Two of these stand on the base plate of a cell washer and guide the rods of its drawer, one left and one right. 400 a year.

Datum: middle of the foot, on the base; "inner" means toward the machine's middle.
- Linear bushing, 15 mm outside, 45 mm long, axis 52.5 mm up, front to back. The two axes must stay parallel after removal.
- The tray passes 62 mm above the base.
- Right block: belt idler on the inner side, 14.5 mm in front of the middle and 25 mm up, pulling with up to 70 N along the belt. A sensor bar sits on the front, 39 mm up.
- Left block: leak sensor on the inner side, 14.5 mm behind the middle and 25 mm up.
- A hand on the open drawer's corner: 33 N on one block at worst, 205 mm in front of the bushing.
- Drips of buffer.

The idler on the right and the leak sensor on the left lie point-symmetrically. One block with a single side thread, turned by 180 degrees, therefore serves both places.

It is milled from aluminium 6061 and anodised. The length of 45 mm supports the whole bushing, which is held by retaining compound in a reamed 15.03 mm bore, so no clamp or circlip needs room. At 19 mm wide, 2 mm of wall remains beside the bore. The height of 61.5 mm passes 0.5 mm under the tray.

The hand tips the block over its front edge with 33 x 205 = 6,765 N mm. The rear M4 screw, 34 mm from that edge, would hold this alone with 199 N, and there are two. Two 3 mm dowels, 38 mm apart, bring the bore back to the same line after removal.

Two M3 threads in the end face take the sensor bar.

CAD program (FreeCAD, mm):

```python
"""Pillow block."""

from math import radians, tan
import FreeCAD as App
import Part
from FreeCAD import Vector

PITCH = {2: 0.4, 3: 0.5, 4: 0.7, 5: 0.8}
LEAD_IN = 0.4
BASE_Z, PLATE_T = 65, 8
DECK = BASE_Z + PLATE_T
TRAVEL = 185
TRAY_Z = 135
ROD_Z = 125.5
ROD_FRONT = -301
PILLOW_L = 45
PILLOW_W = 19
PILLOW_Y = ROD_FRONT + TRAVEL + PILLOW_L / 2
PILLOW_SCREW, PILLOW_DOWEL, BAR_SCREW, BAR_Z = 11.5, 19, 5, 112
BELT_Z = 98
IDLER_Y = -108
DOWN = Vector(0, 0, -1)
FORE = Vector(0, -1, 0)
LEFT = Vector(-1, 0, 0)


def facing(way, points):
    """Places at the points, with +Z along way."""
    turn = App.Rotation(Vector(0, 0, 1), way)
    return [App.Placement(Vector(*p), turn) for p in points]


def stepped(way, points, *rows, lead=0):
    """Stepped holes, each row as (diameter, depth from the face, ends in the drill's cone); the last row is the smallest."""
    outline = [(0, 0), (rows[0][0] / 2 + lead, 0)] + [(rows[0][0] / 2, -lead)] * (lead > 0)
    for (d, depth, point), inner in zip(rows, [row[0] for row in rows[1:]] + [0]):
        outline += [(d / 2, -depth), (inner / 2, -depth - point * (d - inner) / 2 / tan(radians(59)))]
    tool = turned(*outline)
    return [tool.transformed(place.toMatrix()) for place in facing(way, points)]


def tap(way, points, d, depth):
    """Blind threads, with the tap drill two pitches deeper."""
    return stepped(way, points, (d, depth, False), (d - PITCH[d], depth + 2 * PITCH[d], True))


def turned(*outline):
    """A solid of revolution about Z from (radius, z) corners."""
    corners = [Vector(r, 0, z) for r, z in outline]
    profile = Part.Face(Part.makePolygon(corners + corners[:1]))
    return profile.revolve(Vector(0, 0, 0), Vector(0, 0, 1), 360)


def make_pillow_block():
    block = Part.makeBox(PILLOW_W, PILLOW_L, TRAY_Z - 0.5 - DECK, Vector(-PILLOW_W / 2, -PILLOW_L / 2, 0))
    holes = stepped(FORE, [(0, -PILLOW_L / 2, ROD_Z - DECK)], (15.03, PILLOW_L, False), lead=LEAD_IN)  # LM8LUU, in retaining compound
    holes += tap(FORE, [(s * BAR_SCREW, -PILLOW_L / 2, BAR_Z - DECK) for s in (1, -1)], 3, 9.5)
    holes += tap(DOWN, [(0, s * PILLOW_SCREW, 0) for s in (1, -1)], 4, 10)
    holes += stepped(DOWN, [(0, s * PILLOW_DOWEL, 0) for s in (1, -1)], (2.98, 6, False), (2.8, 7, True), lead=LEAD_IN)
    holes += tap(LEFT, [(-PILLOW_W / 2, IDLER_Y - PILLOW_Y, BELT_Z - DECK)], 3, 10.5)
    for hole in holes:
        block = block.cut(hole)
    return block


result = make_pillow_block()
Part.show(result)
```
